In an adjustable wrench for square spoke nipples (3.2 to 4.3 mm, mostly 3.3), this lever carries the closing screw and one jaw. From the pivot, with the tail along +x and z up from the back, the nipple's axis is at z = 10 and its grip centres on x = -23.25; at 3.3 mm the opposite jaw is flat, 3.7 mm from the pivot axis and turned 11 degrees to this lever. The mating lever fills z = 0 to 4 within 10.7 mm of the pivot, and above that leaves a recess of 11 mm radius with a 1 mm root; a 9.9 mm pin has a 13 mm head, underside at z = 6.15; a No. 10-32 UNF screw crosses at x = 48, z = 3.5; a 5.5 mm spring seats at x = -19.3, z = 3.8, 8.7 mm off the centreline. Jaw load is 1,550 N and screw load 750 N, for 4,000 wrenches a year.

The jaw stands well above a flat body, so I forge the lever in C45 rather than mill away a thick block; 4,000 a year carries the dies. Hardening to 44 HRC gives a yield of about 1,250 MPa, against an estimated 950 MPa beside the boss.

The body is 7 mm thick and the jaw rises to z = 13, past the top of a 4.3 mm nipple. Its face turns out by 11 degrees toward the nose, to lie flat on a 3.3 mm nipple, and a 15 mm radius behind this land takes larger ones.

At the pivot a boss of 10.7 mm radius fills z = 4 to 7. A chamfer under its rim clears the mating recess's root radius. Its hole is 10 mm, with a 13.4 mm seat sunk 1 mm for the pin's head.

The tail is tapped edgewise, with 1.1 mm of steel on each side of the thread and a countersink to start the screw. A 6 mm blind pocket, 5 mm deep, holds the spring.

The part in CadQuery (millimetres):

```python
"""Short lever."""

from math import radians, sqrt, tan
import cadquery as cq

THICK = 7
MID = THICK / 2  # the screw's axis, and the short lever's parting line
DRAFT = 5
EDGE_R = 1.2
ROOT_R = 1.5
STOCK = 1.7  # forged on the inner edges, which are milled
STOCK_BLEND = 2
NOSE = -25.5
JAW_TOP = 13
JAW_TOP_R = 0.5
JAW_BACK = -16
HEEL_Y = 13.5  # where the jaw's back turns toward the nose
HEEL_R = 3
JAW_FACE = 3.7
LAND_X = -21  # the short jaw's tip is turned out from here, to lie flat on the usual nipples
LAND_ANGLE = 11
LAND_R = 15  # the face curves into the land, and larger nipples bear on this curve
BOSS_R = 10.7
BOSS_FLAT = -10.2
CORNER_R = 1.1  # inside corners beside the short lever's boss
MOUTH_R = 3.5  # the short lever's recess opens out to clear the web behind the eye
LAP_Z = 4  # the lap faces: the long lever's eye lies below and takes more of the jaws' twist
LONG_LAP_R = 11  # the long lever's recess for the other's boss
SHORT_LAP_R = 11.2
SHORT_ROOT = 0.5
BOSS_BREAK = 0.8  # chamfer under the short lever's boss, to clear the root of the long lever's recess
SHORT_EDGE = 0.4
EDGE_END = 61  # the milled inner edges have run out here
SWELL = [(0, 1.5, 0), (NOSE, 1.5, 2.2), (-24.8, 10.4, 10), (-14, 18.9, 40), (-1.5, 25.8, 18)]
SHORT_TAIL = [(26.5, 13.4, 30), (35.5, 10.8, 12), (42.5, 6.6, 9), (60, 6.4, 2), (60, -1.1, 2), (0, -1.1, 0)]
HEAD_SINK = 1  # milled seat for the head
SEAT_D = 13.4
PIVOT_D = 10
SCREW_X = 48
THREAD_D = 4.83
ENTRY_D = 5.3  # countersink where the screw enters the short tail
TAIL_Y = -SHORT_TAIL[2][1]  # outer edge of the short tail
SPRING_X = -19.3
SPRING_Z = 3.8
POCKET_D = 6  # drawn with a flat floor, though a twist drill makes it
POCKET_DEPTH = 5


def across(radius, y):
    """Half the width of a circle about the pivot, at height y."""
    return sqrt(radius**2 - y**2)


def rounded(sketch, rounds):
    """A sketch with its corners rounded as (x, y, radius)."""
    for x, y, r in rounds:
        sketch = sketch.reset().vertices(cq.selectors.NearestToPointSelector((x, y, 0))).fillet(r)
    return sketch.reset()


def outline(arc, line, rounds):
    """A three-point arc closed by straight lines, with rounded corners."""
    sketch = cq.Sketch().arc(*arc)
    for point in line:
        sketch = sketch.segment(point)
    return rounded(sketch.close().assemble(), rounds)


def forged_plan():
    """The forging's outline at the parting line, with the eye blended into the jaw and the tail."""
    corners = [(x, -y, r) for x, y, r in SWELL + SHORT_TAIL]
    eye_r = BOSS_R + STOCK
    blend_r = eye_r + STOCK_BLEND
    jaw_y, tail_y = corners[0][1], corners[-1][1]
    jaw_x = -across(blend_r, jaw_y + STOCK_BLEND)
    tail_x = across(blend_r, tail_y + STOCK_BLEND)
    on_eye = eye_r / blend_r
    end_x, end_y, end_r = corners[-2]

    path = (
        cq.Workplane("XY")
        .moveTo(end_x - end_r, end_y)
        .lineTo(tail_x, tail_y)
        .tangentArcPoint((tail_x * on_eye, (tail_y + STOCK_BLEND) * on_eye), relative=False)
        .tangentArcPoint((jaw_x * on_eye, (jaw_y + STOCK_BLEND) * on_eye), relative=False)
        .tangentArcPoint((jaw_x, jaw_y), relative=False)
    )
    for x, y, _ in corners[1:-2]:
        path = path.lineTo(x, y)
    path = path.lineTo(end_x, end_y - end_r).tangentArcPoint((end_x - end_r, end_y), relative=False).close()
    return rounded(cq.Sketch().face(path.val()), corners[1:-2])


def forged_short_lever():
    """A lever as it leaves the dies: drafted both ways from the parting line, with the jaw standing on its front face."""
    far, out = EDGE_END + HEEL_R, 2 * HEEL_Y
    step = [(JAW_BACK, -HEEL_Y), (JAW_BACK - HEEL_Y, -out), (far, -out), (far, out), (JAW_BACK, out), (JAW_BACK, -HEEL_Y)]
    front_face = (
        cq.Workplane("XY", origin=(0, 0, THICK))
        .placeSketch(cq.Sketch().polygon(step).vertices().fillet(HEEL_R).reset())
        .extrude(JAW_TOP, taper=-DRAFT)
        .faces("<Z")
        .edges()
        .fillet(ROOT_R)
    )

    plan = forged_plan()
    parting = cq.Workplane("XY", origin=(0, 0, MID)).placeSketch(plan)
    lower = parting.extrude(MID, taper=DRAFT).mirror("XY", (0, 0, MID))
    upper = cq.Workplane("XY", origin=(0, 0, MID)).placeSketch(plan).extrude(JAW_TOP - MID, taper=DRAFT)
    lever = upper.union(lower).cut(front_face)

    back = lever.faces("<Z").edges().vals()
    front = lever.edges(cq.selectors.BoxSelector((0, -30, THICK - 0.1), (70, 30, THICK + 0.1))).vals()
    lever = lever.newObject(back + front).fillet(EDGE_R)
    return lever.faces(">Z").edges().fillet(JAW_TOP_R)


# What is milled off the forging's inner side, to leave the jaw face and the tail's inner edge
tip = NOSE - 1
inner_line = [
    (EDGE_END, -SHORT_EDGE),
    (EDGE_END, 2 * BOSS_R),
    (tip, 2 * BOSS_R),
    (tip, -JAW_FACE - (LAND_X - tip) * tan(radians(LAND_ANGLE))),
    (LAND_X, -JAW_FACE),
]
land = (LAND_X, -JAW_FACE, LAND_R)

# The same with the boss left standing
boss_end = (across(BOSS_R, SHORT_EDGE), -SHORT_EDGE)
boss_waste = outline(
    ((BOSS_FLAT, across(BOSS_R, BOSS_FLAT)), (0.0, BOSS_R), boss_end),
    inner_line + [(BOSS_FLAT, -JAW_FACE)],
    [land, (*boss_end, CORNER_R), (BOSS_FLAT, -JAW_FACE, CORNER_R)],
)

# The same in that half of the thickness which is recessed for the other lever's boss
lap_end = (across(SHORT_LAP_R, SHORT_EDGE), -SHORT_EDGE)
lap_waste = outline(
    ((-across(SHORT_LAP_R, JAW_FACE), -JAW_FACE), (0.0, -SHORT_LAP_R), lap_end),
    inner_line,
    [land, (*lap_end, MOUTH_R)],
)
half_lap = (
    cq.Workplane("XY", origin=(0, 0, LAP_Z))
    .placeSketch(lap_waste)
    .extrude(-JAW_TOP)
    .faces(">Z")
    .edges()
    .fillet(SHORT_ROOT)
)

boss_break = (
    cq.Workplane("XZ")
    .pushPoints([(LONG_LAP_R, LAP_Z)])
    .polygon(4, 2 * (LONG_LAP_R - BOSS_R + BOSS_BREAK))
    .revolve(180, (0, 0, 0), (0, 1, 0))
)

spring_pocket = (
    cq.Workplane("XZ", origin=(SPRING_X, -JAW_FACE, SPRING_Z))
    .circle(POCKET_D / 2)
    .extrude(POCKET_DEPTH)
)

lever = (
    forged_short_lever()
    .cut(cq.Workplane("XY").placeSketch(boss_waste).extrude(JAW_TOP))
    .cut(half_lap)
    .cut(boss_break)
    .copyWorkplane(cq.Workplane("XY", origin=(0, 0, THICK)))
    .pushPoints([(0, 0)])
    .cboreHole(PIVOT_D, SEAT_D, HEAD_SINK)
    .cut(spring_pocket)
    .copyWorkplane(cq.Workplane("XZ", origin=(SCREW_X, TAIL_Y, MID)))
    .pushPoints([(0, 0)])
    .cskHole(THREAD_D, ENTRY_D, 90)
)

result = lever
```
